- Cross pin in the over-centre lock of a folding drone arm. It joins the hand lever to the lock's pull rod.
- Datum: the pin's own axis and middle.
- Lever: two walls with reamed 10 mm bores, inner faces 18 mm apart, outer faces 29 mm.
- Rod: an M5 bolt that crosses the pin at its middle, square to it. The head bears on one side and a nut on the other.
- The rod pulls with up to 1.3 kN while the lock is shut.
- The pin turns in the lever each time the arm is folded, several times a day, with grit about.
- Fertiliser and daily washing, no regular greasing.
- 160,000 a year.

The cross hole sets the strength. A 5.2 mm hole for the M5 rod leaves two slivers beside it, with a section modulus of about 26 mm³. Each wall takes 650 N at 12 mm from the middle, so the steel sees up to 650 × 12 / 26 = 300 MPa.

Soft stainless such as annealed 304 yields at about 210 MPa, so it would give way there, and it would also wear in the bores. Type 420 can be hardened well past that stress and still resists the wash water.

The shape stays a plain cylinder, 9.95 mm across for 0.05 mm of play in the lever, and 30 mm long so that it fills both walls. It needs no head or groove, because the rod through its middle keeps it in place. Bar is sawn, chamfered and cross-drilled while soft, hardened, and then ground to size, which also removes the distortion from hardening.

The ends stand 0.5 mm out of each side of the lever, where fingers can meet them, and plain sawn ends would have sharp edges there. So each end has a 0.5 mm chamfer, which leaves the full diameter 29 mm long, as wide as the lever. It is cut 0.8 mm deep while the steel is soft, because grinding then takes almost 0.3 mm off the radius.

The model, in CadQuery:

```python
"""Rod shaft."""

import cadquery as cq

ROD_SHAFT_D = 10
PIN_PLAY = 0.05

END_CHAMFER = 0.5  # after grinding; cut 0.8 deep in the soft bar
ROD_SHAFT_HALF = 15

pin = (
    cq.Workplane("XY")
    .circle((ROD_SHAFT_D - PIN_PLAY) / 2)
    .extrude(ROD_SHAFT_HALF, both=True)
    .edges("%CIRCLE and (<Z or >Z)")
    .chamfer(END_CHAMFER)  # fingers meet the ends
    .cut(cq.Workplane("YZ").circle(5.2 / 2).extrude(ROD_SHAFT_D, both=True))
)

result = pin
```
